- An open equipment bay at each end of a robot has to be shut off from the dry space behind the side covers. This part is the upright barrier, one on each side of each bay.
- Datum: end wall's outer face; heights from the floor.
- End wall: upright to 434 mm, then bends away inward with an outer radius of 13 mm to 447 mm.
- Cover's inner face: 48 mm out below 318 mm; 46 mm out above, and at the front bay also below 270 mm.
- Below: top of a foam seal at 249 mm. Above: a plate's underside at 447 mm.
- Cover goes on from the side, after this part is stuck on.
- Cover's edge at the bay, 64 mm from this part's middle: turned in to 6 mm from the end wall's face, up to a height of at least 315 mm. It crosses this part's place as the cover goes on.
- Splash water, IP44; no load but its own squeeze.
- 160 a year, without dies.

Four faces at different distances meet this barrier, and it slides into place with the cover, so it has to be soft and keep its place by itself. Closed-cell foam does the first, and double-sided tape the second. I cut the profile by laser from 10 mm sheet. The sheet's own faces touch nothing, so it comes without adhesive, and the tape, 10 mm wide, goes on a cut edge that is wiped clean first.

It is 198 mm high, from the lower seal to the plate. It reaches 49 mm out below 318 mm and 47 mm above, 1 mm more than the gap, and 3 mm more over the lowest 21 mm at the front. That is enough to touch along the whole height. Stuck to the end wall, the part doesn't survive the cover: the turned-in edge passes 6 mm from the wall, runs into 43 of the foam's 49 mm, and folds it over or tears it off. So the tape goes on the edge toward the cover, and the part is stuck inside the cover, its middle 64 mm from the bay face, before the cover goes on. It then follows behind the turned-in edge and slides along the wall with no more than its squeeze. Soapy water on its free edge keeps the wall from dragging it askew. The model at the end has only the foam, drawn where it sits once the cover is on, and no tape.

At the top the wall bends away. A sloping cut, 8 mm back over 13 mm of height, follows the bend. The foam is pressed into the curve there, and only a sliver stays open right under the plate. The profile is the same from both sides, so one shape serves all four places.

The part in build123d (millimetres):

```python
"""Corner seal, drawn in its place at the front end wall. It shuts the bay off from the room behind the cover.

It is stuck inside the cover, by a tape on its outer edge that isn't drawn.

x runs forward from the robot's middle, so the end wall's outer face is at x = 425. z is the height from the floor, and y = 0 is the middle of the foam's thickness.
"""

import math
from build123d import *

LENGTH = 950
END = LENGTH / 2
SKIN = 2
BAND_LOW = 318
WALL = 5
WALL_R = 8
FRAME_X = 420
SHELF_Z, SHELF_T, TOP_Z, TOP_T = 244, 10, 455, 8
SHELF_UNDER, TOP_UNDER = SHELF_Z - SHELF_T, TOP_Z - TOP_T
BAY_X = FRAME_X + WALL
WELL_SEAL_T = 5
CORNER_SEAL_T = 10
COVER_SEAL_T = SHELF_T + WELL_SEAL_T  # height of the foam seal below this part


def outline(*points):
    """A sketch from (u, v) or (u, v, radius) corners."""
    flat, edges, ends = [Vector(p[0], p[1]) for p in points], [], []
    for k, p in enumerate(points):
        here = flat[k]
        a, b = (flat[k - 1] - here).normalized(), (flat[(k + 1) % len(flat)] - here).normalized()
        r, half = p[2] if len(p) > 2 else 0, math.radians(a.get_angle(b)) / 2
        ends.append((here + a * (r / math.tan(half)), here + (a + b).normalized() * (r / math.sin(half) - r), here + b * (r / math.tan(half))) if r else (here, None, here))
    for k, (first, middle, last) in enumerate(ends):
        edges += [Edge.make_three_point_arc(first, middle, last)] if middle is not None else []
        following = ends[(k + 1) % len(ends)][0]
        edges += [Edge.make_line(last, following)] if (following - last).length > 1e-6 else []
    face = Face(Wire(edges))
    return face if face.normal_at().Z > 0 else -face


def along_y(sketch, y0, y1, mode=Mode.ADD):
    """Extrudes a sketch drawn in x and z."""
    extrude(Plane.XZ.offset(-y0) * sketch, amount=abs(y1 - y0), dir=(0, math.copysign(1, y1 - y0), 0), mode=mode)


BEND = WALL_R + WALL

low, panel, band = SHELF_UNDER + COVER_SEAL_T, END - 1, END - SKIN - 1
with BuildPart() as seal:
    along_y(outline((BAY_X, low), (panel, low), (panel, BAND_LOW), (band, BAND_LOW), (band, TOP_UNDER),
                    (BAY_X - 8, TOP_UNDER), (BAY_X, TOP_UNDER - BEND)), -CORNER_SEAL_T / 2, CORNER_SEAL_T / 2)

result = seal.part
```
